This is one of two identical fingers of a robot gripper; 400 are needed a year. Measure forward from the back of the steel rail they slide on. The carriage, 17 mm wide on a 7 mm rail, starts at 1.5 mm and offers its front face at 8 mm, with M2 threads 8 mm apart along the rail and 12 mm across. A link drives the finger from behind, by an M3 screw on the carriage's centre against a face at −4.4 mm. Objects are gripped about 38 mm forward, and the tip must reach at least 50 mm. It may meet 40 N there. The fingers carry 1 mm pads that must meet when the carriages' centres are 24.5 mm apart. In that position a 5.5 mm screw head, 12.9 mm to one side of the rail's centreline, passes behind the carriage, up to −1.4 mm.

The drive is behind the rail and the grip in front, so the finger is a loop round carriage and rail. Printing it from PA12 powder gives that closed loop, ribs and blade in one piece.

The loop is 15 mm wide along the rail and clears the carriage by 0.3 mm a side. Its back takes an M3 insert for the link and tapers to 11 mm, which passes the neighbouring screw head by about 0.4 mm. The two fingers stand half a turn apart, so the head passes each on the same side and one shape serves left and right; the second taper only keeps the finger symmetric.

In front, a 4 mm base sits on the carriage. Three 2.8 mm ribs and a 1.3 mm web carry a 4 mm blade, 24.4 mm wide, to 55 mm. With 40 N at the tip, the weakest section, just below the blade, sees 1.2 N m on about 255 mm³, or 5 MPa. The four carriage screws sit between the ribs, open to a driver from the front.

The blade's face is 11.5 mm from the carriage's centre, so the shut pads press together by 0.5 mm.

The model, in OpenSCAD:

```openscad
// Finger. Drawn over its carriage's middle, with z forward and the rail's back at z = 123; it grips toward -x.

$fn = 96;

WIDE_2 = 2.4;  // clearance hole in printed pieces, for size 2 screws
FINGER_EDGE = 1;
RAIL_W = 7;
RAIL_FROM = 123;
CARRIAGE_W = 17;
CARRIAGE_UNDER = 1.5;
CARRIAGE_TOP = 8;
CARRIAGE_HOLES = [for (x = [-4, 4], y = [-6, 6]) [x, y]];
CRANK_TO = 114;
LINK_T = 3;
SPACER_T = 0.8;
FINGER_W = 15;
FINGER_H = 23.4;
FINGER_BASE_T = 4;
FINGER_RIB_T = 2.8;
FINGER_WEB_T = 1.3;
FINGER_RIB = [[7.5, 138, 0], [-1.5, 171, 6], [-7.5, 174, 0]];
BLADE_T = 4;
BLADE_H = 24.4;
BLADE_FROM = 148;
BLADE_TO = 178;
BLADE_CHAMFER = 5;
LINK_FROM = CRANK_TO + SPACER_T;
FINGER_BACK = LINK_FROM + LINK_T + SPACER_T;
FINGER_SEAT = RAIL_FROM + CARRIAGE_TOP;

w = FINGER_W / 2;
h = FINGER_H / 2;
base = FINGER_SEAT + FINGER_BASE_T;
eps = 0.01;

// An outline that is symmetric about its second axis.
function both_halves(half) = concat(
    half,
    [for (i = [len(half) - 1 : -1 : 0]) [-half[i][0], half[i][1], half[i][2]]]
);

function xy(c) = [c[0], c[1]];
function unit(v) = v / norm(v);

// The points of a corner at p, between its neighbours a and b, rounded to r.
function corner(a, p, b, r) =
    r == 0 ? [p] :
    let (
        u = unit(a - p),
        v = unit(b - p),
        angle = acos(u * v),
        centre = p + unit(u + v) * r / sin(angle / 2),
        start = p + u * r / tan(angle / 2) - centre,
        from = atan2(start[1], start[0]),
        sweep = (180 - angle) * sign(u[1] * v[0] - u[0] * v[1]),
        n = ceil($fn * abs(sweep) / 360)
    )
    [for (i = [0 : n]) centre + r * [cos(from + sweep * i / n), sin(from + sweep * i / n)]];

// A face through corners [u, v, radius].
module outline(corners) {
    n = len(corners);
    polygon([
        for (i = [0 : n - 1])
            each corner(xy(corners[(i + n - 1) % n]), xy(corners[i]),
                        xy(corners[(i + 1) % n]), corners[i][2])
    ]);
}

// Extrudes a profile, drawn in y, z, from a to b along x.
module pad_x(a, b) {
    translate([a, 0, 0])
        rotate([90, 0, 90])
            linear_extrude(b - a)
                children();
}

// a loop round carriage and rail, whose back carries the link's pivot
module loop() {
    carriage_from = RAIL_FROM + CARRIAGE_UNDER - 0.4;
    carriage_w = CARRIAGE_W + 0.6;
    rail_w = RAIL_W + 1;

    difference() {
        pad_x(-w, w)
            outline(both_halves([[5.5, FINGER_BACK, 0], [h, RAIL_FROM, FINGER_EDGE], [h, base, 0]]));

        pad_x(-w - eps, w + eps) {
            translate([-carriage_w / 2, carriage_from])
                square([carriage_w, FINGER_SEAT - carriage_from]);
            translate([-rail_w / 2, RAIL_FROM - 0.4])
                square([rail_w, FINGER_SEAT - RAIL_FROM + 0.4]);
        }

        translate([0, 0, FINGER_BACK - eps])
            cylinder(d = 4, h = RAIL_FROM - FINGER_BACK + eps);

        for (p = CARRIAGE_HOLES)
            translate([p[0], p[1], FINGER_SEAT - eps])
                cylinder(d = WIDE_2, h = FINGER_BASE_T + 2 * eps);
    }
}

// three ribs behind the blade
module ribs() {
    for (y = [FINGER_RIB_T / 2 - h, 0, h - FINGER_RIB_T / 2])
        translate([0, y, 0])
            rotate([90, 0, 0])
                linear_extrude(FINGER_RIB_T, center = true)
                    outline(concat([[-w, base, 0], [w, base, 0]], FINGER_RIB));
}

// the web runs between the middles of the outer ribs
module web() {
    web_w = FINGER_H - FINGER_RIB_T;
    translate([-w, -web_w / 2, base])
        cube([FINGER_WEB_T, web_w, BLADE_TO - BLADE_CHAMFER - base]);
}

module blade() {
    pad_x(-w - BLADE_T, -w)
        outline(both_halves([
            [BLADE_H / 2, BLADE_FROM, 0],
            [BLADE_H / 2, BLADE_TO - BLADE_CHAMFER, 2 * FINGER_EDGE],
            [BLADE_H / 2 - BLADE_CHAMFER, BLADE_TO, 2 * FINGER_EDGE]
        ]));
}

union() {
    loop();
    ribs();
    web();
    blade();
}
```
